Two beams, one on each side, carry metal-sensing search coils ahead of an underwater vehicle, so they must be non-metallic. That is 24 a year.

Measure along the beam from its M10 foot bolt, which passes sideways through the vehicle's side frame. Further M10 cross bolts sit 61 mm ahead (a stop), and 725 and 850 mm ahead (a plate that ties the beam to a stay above). All run in 16 mm sleeves. Two cross bars hang below on upright M20 nylon bolts, 275 and 1171 mm ahead. The beam rises 2.5 degrees toward the bow, so these bolts are not square to it. A 12 mm band clip holds it to the frame 826 mm behind the foot.

Each bar loads each beam with about 5 kg, and launch can multiply that by three. The beam must flood and drain freely.

A closed section resists both bending and the twist from the coils, and stock box needs only a saw and a drill jig. I choose pultruded box of glass fibre in phenolic resin, 40 x 40 with a 3 mm wall; a paper or cotton laminate would swell in the water.

The worst bending is ahead of the stay's plate: 5 kg at 3 g is 147 N, over 321 mm makes 47 N m. The section modulus is about 5100 mm³, so the stress is 9 MPa. The cross holes there lie at mid-height, where they cost almost nothing.

The length is 2085: 34 past the front M20 hole and 54 past the band. Cross holes are 16.5, to take the sleeves that keep the M10 bolts from crushing the walls. The two M20 holes are 21 and drilled 2.5 degrees off square, so the bolts stand upright. Both ends stay open for the water.

CAD program (CadQuery, mm):

```python
"""Boom. Its x runs aft from the foot bolt, so what lies ahead is negative. BOOM_FOOT and COIL_BAR_X are in the vehicle's coordinates."""

import math
import cadquery as cq

CLEAR = {2.5: 2.9, 3: 3.4, 4: 4.5, 5: 5.5, 6: 6.6, 8: 9, 10: 11, 20: 21}
BOX = 40
BOX_WALL = 3
BOOM_FOOT, BOOM_ANGLE, BOOM_X, BOOM_STOP = (-440, 182), -2.5, (-1205, 880), -61
BOOM_GUSSET_X = (-725, -850)
SLEEVE_HOLE = 16.5
COIL_BAR_X = (-715, -1610)
BOOM = cq.Location((BOOM_FOOT[0], 0, BOOM_FOOT[1]), (0, 1, 0), -BOOM_ANGLE)


def centre_z(foot, angle, x):
    """The height of a stay's or boom's centre line at x."""
    return foot[1] + (x - foot[0]) * math.tan(math.radians(angle))


def half_depth(angle):
    return BOX / 2 / math.cos(math.radians(angle))


def boom_face(x, side):
    """The height of the boom's top (1) or underside (-1) at x."""
    return centre_z(BOOM_FOOT, BOOM_ANGLE, x) + side * half_depth(BOOM_ANGLE)


BOOM_COIL_BOLTS = [BOOM.inverse * cq.Location((x, 0, boom_face(x, 1) + 2)) for x in COIL_BAR_X]


def box_section(x0, x1, cross_holes):
    inside = BOX - 2 * BOX_WALL
    bore = cq.Workplane("YZ", origin=(x0, 0, 0)).rect(inside, inside).extrude(x1 - x0)
    sleeves = (
        cq.Workplane("XZ")
        .pushPoints([(x, 0) for x in cross_holes])
        .circle(SLEEVE_HOLE / 2)
        .extrude(BOX, both=True)
    )
    return (
        cq.Workplane("YZ", origin=(x0, 0, 0))
        .rect(BOX, BOX)
        .extrude(x1 - x0)
        .edges("|X")
        .fillet(2)
        .cut(bore)
        .cut(sleeves)
    )


BOOM_HOLES = (0, BOOM_STOP, *BOOM_GUSSET_X)

result = box_section(*BOOM_X, BOOM_HOLES)
for bolt in BOOM_COIL_BOLTS:
    result = result.cut(cq.Workplane(cq.Plane(bolt)).circle(CLEAR[20] / 2).extrude(-(BOX + 4)))
```
